This bracket carries a servo screwdriver that floats up and down against a spring.

Datum: bit axis, and the driver's seating face at z = 0; y rearward, z up.
- Driver: 62 mm square, 2 kg with its attachments, 50 mm pilot 3 mm deep, four M5 threads on a 49.5 mm square, 9 mm deep. Its 20 mm chuck hangs down through the bracket. Peak torque is 1.9 N·m.
- Guide bar behind: flat face at y 35, 24 mm wide; M4 screws from the rear at x ±7, z −8 and −19; 5 mm dowels at x 0, z −4.5 and −19.5.
- Spring post: 5 mm across, upright at x 22, y 60. A washer at z −24 carries the bracket at rest. An 8 mm spring above presses down with 7 to 36 N, from z −8.
- A fixed plate above, lower edge at z 4, y 56 to 64, must stop the float after 12 mm. A notch in it, from x 15 to 29 and up to z 24, makes room for the spring.

400 a year.

Two joints at right angles meet here, so the part is a block with a rearward lug, milled from 6061-T6. The body is 24 mm high, which gives the rear face room for two rows of M4 threads and both dowels. The driver's peak torque pulls the outer screws with about 50 N each.

On top, a 50.05 mm recess, 3.5 mm deep, centres the driver. A 26 mm hole clears the chuck. The M5 screws come from below, with their heads sunk 6 mm.

The lug reaches back to y 64.5, just past the post, with a 5.5 mm hole for it. Its top is cut down to z −8. That seats the spring and leaves exactly 12 mm to the fixed plate. Only the lug's outer 2 mm, from x 29 to 31, meet the plate beside its notch, so the lug must not be made narrower on that side. Its underside stays level with the body at z −24 and rests on the washer. The lug is 14 mm wide and 16 mm high, so the spring stresses it by only about 2 MPa.

Black anodising finishes it.

The model, in build123d:

```python
"""Driver mount. A 60 mm servo face; the lug behind takes the float spring."""

import math
from build123d import *

UP = (0, 0, 1)
DOWN = (0, 0, -1)
REAR = (0, 1, 0)


def both(half):
    return (-half, half)


def grid(xs, ys, zs):
    """Every combination of the given coordinates, each a number or several."""
    xs, ys, zs = (v if isinstance(v, (tuple, list)) else (v,) for v in (xs, ys, zs))
    return [(x, y, z) for x in xs for y in ys for z in zs]


PITCH = {3: 0.5, 4: 0.7, 5: 0.8, 6: 1, 8: 1.25}  # ISO metric coarse
CLEAR = {3: 3.4, 4: 4.5, 5: 5.5, 6: 6.6, 8: 9}  # ISO 273 medium
COUNTERBORE = {3: 6.2, 4: 7.8, 5: 9.5, 6: 11}
RUN_OUT = 3  # pitches of tap drill below a blind thread
LEAD_IN = 0.4
DOWEL_L = 12
DOWEL_EASY = 5.03
GUIDE_12 = dict(w=12, h=8, pitch=25, screw=3, bore=6, sink=4.5, top=13, gap=3, wide=27, long=45.4, steel=32.4, along=20, across=20, deep=3.5)
DRIVER_FLOAT = 12
PLATE_T = 8
TOOL_Y = -70
POST_X = 22
BAR_Y = TOOL_Y - PLATE_T - GUIDE_12["top"]
BIT_OUT = 35  # from the float bar's front to the bit
BIT_Y = BAR_Y - PLATE_T - BIT_OUT
DRIVER_W = 62
DRIVER_Z = -4
DRIVER_EDGE = 3
DRIVER_BOLTS, DRIVER_PILOT = 70 * math.sqrt(0.5), 50  # 60 mm servo flange
MOUNT_H, MOUNT_LUG_W, MOUNT_SCREW_XS, MOUNT_SCREW_ZS = 24, 14, both(7), (-8, -19)
MOUNT_DOWEL_ZS = (-4.5, -19.5)
MOUNT_LUG_TOP, POST_Y = -DRIVER_FLOAT - DRIVER_Z, TOOL_Y - PLATE_T / 2
CUT = Mode.SUBTRACT
UNDER_TOP = (Align.CENTER, Align.CENTER, Align.MAX)


def facing(point, out, along=None):
    """A place whose z points along out."""
    return Plane(origin=point, x_dir=along, z_dir=out).location


def slab(xs, ys, zs, mode=Mode.ADD):
    """A block between two values on each axis."""
    with Locations((sum(xs) / 2, sum(ys) / 2, sum(zs) / 2)):
        Box(*(abs(b - a) for a, b in (xs, ys, zs)), mode=mode)


def drilled(d, depth, out, points):
    """Holes into the face that looks along out."""
    with Locations(*[facing(p, out) for p in points]):
        Cylinder(d / 2, depth, align=UNDER_TOP, mode=CUT)


def countersunk(d, mouth, out, points):
    with Locations(*[facing(p, out) for p in points]):
        Cone(d / 2, mouth / 2, (mouth - d) / 2, align=UNDER_TOP, mode=CUT)


def tapped(size, depth, out, points):
    """Blind threads, with the tap drill running on below."""
    drilled(size, depth, out, points)
    drilled(round(size - PITCH[size] + 0.01, 1), depth + RUN_OUT * PITCH[size], out, points)


def clearance(size, depth, out, points, sink=0):
    drilled(CLEAR[size], depth, out, points)
    if sink:
        drilled(COUNTERBORE[size], sink, out, points)


def seat(d, depth, out, points):
    """Reamed or bored holes with a lead-in."""
    drilled(d, depth, out, points)
    countersunk(d, d + 2 * LEAD_IN, out, points)


def drill_points(d, depth, out, points):
    with Locations(*[facing(p, out) * Pos(0, 0, -depth) for p in points]):
        Cone(0, d / 2, 0.3 * d, align=UNDER_TOP, mode=CUT)


def dowel_holes(d, out, points):
    seat(d, DOWEL_L / 2 + 0.5, out, points)
    pilot, depth = round(d - 0.15, 1), DOWEL_L / 2 + 1.3
    drilled(pilot, depth, out, points)
    drill_points(pilot, depth, out, points)


def prism(plane, corners, span, mode=Mode.ADD):
    """An outline of corners (u, v) or (u, v, radius), extruded between two offsets from its plane."""
    with BuildSketch(plane.offset(span[0])) as outline:
        Polygon(*[c[:2] for c in corners], align=None)
        for u, v, radius in (c for c in corners if len(c) == 3):
            fillet(outline.vertices().sort_by_distance((u, v, 0))[0], radius)
    extrude(outline.sketch, span[1] - span[0], dir=plane.z_dir, mode=mode)


def square(pitch, z=0):
    return grid(both(pitch / 2), both(pitch / 2), z)


half, lug_x, lug_y = DRIVER_W / 2, DRIVER_W / 2 - MOUNT_LUG_W, TOOL_Y - BIT_Y + 0.5
with BuildPart() as mount:
    prism(Plane.XY, [(half, -half, DRIVER_EDGE), (half, lug_y, 1), (lug_x, lug_y, 1), (lug_x, BIT_OUT, 4.9), (-half, BIT_OUT, DRIVER_EDGE), (-half, -half, DRIVER_EDGE)], (-MOUNT_H, 0))
    slab(both(half), (BIT_OUT, lug_y), (MOUNT_LUG_TOP, 0), CUT)
    seat(DRIVER_PILOT + 0.05, 3.5, UP, [(0, 0, 0)])
    drilled(26, MOUNT_H, UP, [(0, 0, 0)])
    clearance(5, MOUNT_H, DOWN, square(DRIVER_BOLTS, -MOUNT_H), 6)
    clearance(5, MOUNT_H, DOWN, [(POST_X, POST_Y - BIT_Y, -MOUNT_H)])
    tapped(4, 9.5, REAR, grid(MOUNT_SCREW_XS, BIT_OUT, MOUNT_SCREW_ZS))
    dowel_holes(DOWEL_EASY, REAR, grid(0, BIT_OUT, MOUNT_DOWEL_ZS))

result = mount.part
```
